The right rear wheel of a robotic mower throws wet clippings at the body. The fender stops them and carries a brush that cleans the tread. It bears no load but the brush's drag and a scrape along a hedge.

Coordinates: x forward from the wheel's axis, y outward from the mower's middle, z from the ground.

- **Tyre:** radius 102 mm, axis at z = 102, from y = 172 to 230.
- **Bracket:** an upright face at y = 121 with three 4.4 mm holes at (x, z) = (27, 204), (32, 170) and (7, 177). 3.9 mm screws come from the inboard side. A rim round the face stands out to y = 131.
- **Brush:** a strip 46 mm long, with a back 6 mm wide and 7 mm high, 24.4 mm high overall. It stands across the tread at x = −6, centred at y = 199, with its tips at z = 204.5, just clear of the tyre. It is glued in.

20,000 a year, outdoors in all weathers.

A roof held from one side only needs depth more than thickness. The fender is a 2.5 mm ASA moulding, arched to a 215 mm radius, with a lip 10 mm deep round its edge. The lip stiffens it and turns the spray down.

An upright web at y = 132 carries the roof, which reaches out 96 mm to y = 228. Two gussets run from the web to y = 212. Their lower edges slope up outward and stay at least 8 mm above the tyre. With their draft they are 2.5 mm thick at the roof, as thick as the roof itself, so two sink lines will show on top; they hurt only the looks.

Three 8 mm bosses bridge the 11 mm from the web to the bracket and take the screws from inboard, so none shows outside. They point sideways, so the mould has one slide for them. Everything else draws upward.

Under the roof two ribs, about 6.5 mm deep, form a slot for the brush's back. The crown is at z = 232, which puts the brush's tips at 204.5, where they comb off what sticks up from the tread.

CAD program (CadQuery, mm):

```python
"""Right fender. Here y points to the mower's left, so the part lies at minus the brief's y."""

import math
import cadquery as cq

SIDES = (1, -1)  # left, right
WALL, SKIN, DRAFT = 3, 2.5, 0.0125  # loaded walls, covers, and the rise of 0.7 degrees
CORNER_R, ROOT_R = 1.25, 0.6  # inside corners between walls, and the roots of ribs
BOSS = 8
PILOT = 3.1
REAR_R = 102
AXLE_CLOCK = 15
DISC_Y = 118
FENDER_SCREWS = [(106, 0), (74, 13), (74, -13)]
FENDER = [(98, 132, 8), (98, 200, 8), (20, 228, 60), (-42, 228, 6), (-42, 180, 6), (-14, 132, 8)]
FENDER_TOP, FENDER_R, FENDER_LIP, BRUSH_X = 232, 215, 10, -6
FENDER_GUSSETS, FENDER_GUSSET = (14, 36), [(130, 168), (139, 168), (158, 208), (212, 223), (212, 240), (130, 240)]  # x, and profile (y, z)


def rise(degrees):
    return math.tan(math.radians(degrees))


AXLE = cq.Plane(origin=(0, 0, REAR_R), xDir=(rise(AXLE_CLOCK), 0, 1), normal=(0, 1, 0))  # x up the fender bracket


def outline(corners, inset, z):
    """The wire through counter-clockwise corners (x, y, radius), drawn in by inset, at height z."""
    points, edges, arcs = [cq.Vector(x, y, z) for x, y, _ in corners], [], []
    for before, here, after, (_, _, r) in zip(points[-1:] + points, points, points[1:] + points[:1], corners):
        a, b = (here - before).normalized(), (after - here).normalized()
        turn, inward = a.getAngle(b), (b - a).normalized()
        tip, r = here + inward * (inset / math.cos(turn / 2)), r - inset
        run = r * math.tan(turn / 2)
        arcs.append((tip - a * run, tip + inward * (r * (1 / math.cos(turn / 2) - 1)), tip + b * run))
    for arc, following in zip(arcs, arcs[1:] + arcs[:1]):
        edges += [cq.Edge.makeThreePointArc(*arc), cq.Edge.makeLine(arc[2], following[0])]
    return cq.Wire.assembleEdges(edges)


def drafted(corners, *levels):
    """A ruled loft of one outline through levels (z, inset)."""
    return cq.Workplane(obj=cq.Solid.makeLoft([outline(corners, inset, z) for z, inset in levels], True))


def inside_corners(body):
    """The edges at which a solid's faces meet at more than 33 degrees in an inside corner."""
    solid, found = body.solids().val(), []
    for edge in solid.Edges():
        middle = edge.positionAt(0.5)
        normals = [face.normalAt(middle) for face in edge.ancestors(solid, "Face").Faces()]
        a, b = normals[0], normals[-1]
        # a step out of one face and behind the other stays in the material only at an inside corner
        if math.degrees(a.getAngle(b)) > 33 and solid.isInside(middle + (a - b) * 0.01):
            found.append(edge)
    return sorted(found, key=lambda edge: tuple(round(v, 2) for v in edge.positionAt(0.5).toTuple()))


def rib(x, y0, y1, root, tip, t=1.8, draft=0.01):
    """A drafted rib along y, t thick at its tip."""
    grow = abs(tip - root) * draft
    return (
        cq.Workplane(cq.Plane(origin=(x, (y0 + y1) / 2, root), xDir=(0, 1, 0), normal=(0, 0, 1)))
        .rect(y1 - y0 + 2 * grow, t + 2 * grow)
        .workplane(offset=tip - root)
        .rect(y1 - y0, t)
        .loft(ruled=True)
    )


def arch(radius):
    """A cylinder across the fender, about the centre of its roof, with its seam at the bottom."""
    axis = cq.Plane(origin=(0, 180, FENDER_TOP - FENDER_R), xDir=(0, 0, -1), normal=(0, -1, 0))
    return cq.Workplane(axis).cylinder(200, radius)


def fender_form(inset):
    return drafted(FENDER, (158 - inset, inset), (FENDER_TOP + 5, inset + 0.8)).intersect(arch(FENDER_R - inset))


def make_left_fender():
    """An arched roof with a lip, the gusseted web that is screwed to the bracket, and a slot for the tyre brush."""
    web_y = FENDER[0][1]

    room = fender_form(SKIN).faces(">Z").edges().fillet(CORNER_R)
    for side in SIDES:
        room = room.cut(rib(BRUSH_X + 4 * side, 176, 222, FENDER_TOP, FENDER_TOP - 9))

    within_wall = fender_form(SKIN / 2)

    first, second = [rib(x, web_y, 215, FENDER_TOP, 165, 1.4, draft=0.009) for x in FENDER_GUSSETS]
    gusset_profile = cq.Workplane("YZ", origin=(60, 0, 0)).polyline(FENDER_GUSSET).close().extrude(-60)
    gussets = first.union(second).intersect(gusset_profile).intersect(within_wall)

    web = (
        cq.Workplane("XZ", origin=(0, 100, 0))
        .polyline([(-8, FENDER_TOP), (-1, 162), (42, 162), (80, FENDER_TOP)])
        .close()
        .extrude(100 - (web_y + 6))
    )
    wheel_room = arch(FENDER_R - FENDER_LIP).cut(web)

    fender = fender_form(0).cut(room).cut(wheel_room).union(gussets)
    fender = fender.newObject(inside_corners(fender)).fillet(ROOT_R)

    # bosses with draft toward the root, and cored holes with half a degree of draft
    mouth = DISC_Y + WALL
    post, pilot = web_y + 1.5 - mouth, web_y + 1 - mouth
    places = [AXLE.toWorldCoords((x, y, mouth)) for x, y in FENDER_SCREWS]
    for place in places:
        fender = fender.union(
            cq.Workplane(obj=cq.Solid.makeCone(BOSS / 2, BOSS / 2 + post * DRAFT, post, place, AXLE.zDir))
        )
    for place in places:
        fender = fender.cut(
            cq.Workplane(obj=cq.Solid.makeCone(PILOT / 2, PILOT / 2 - pilot * 0.009, pilot, place, AXLE.zDir))
        )
    return fender


result = make_left_fender().mirror("XZ")
```
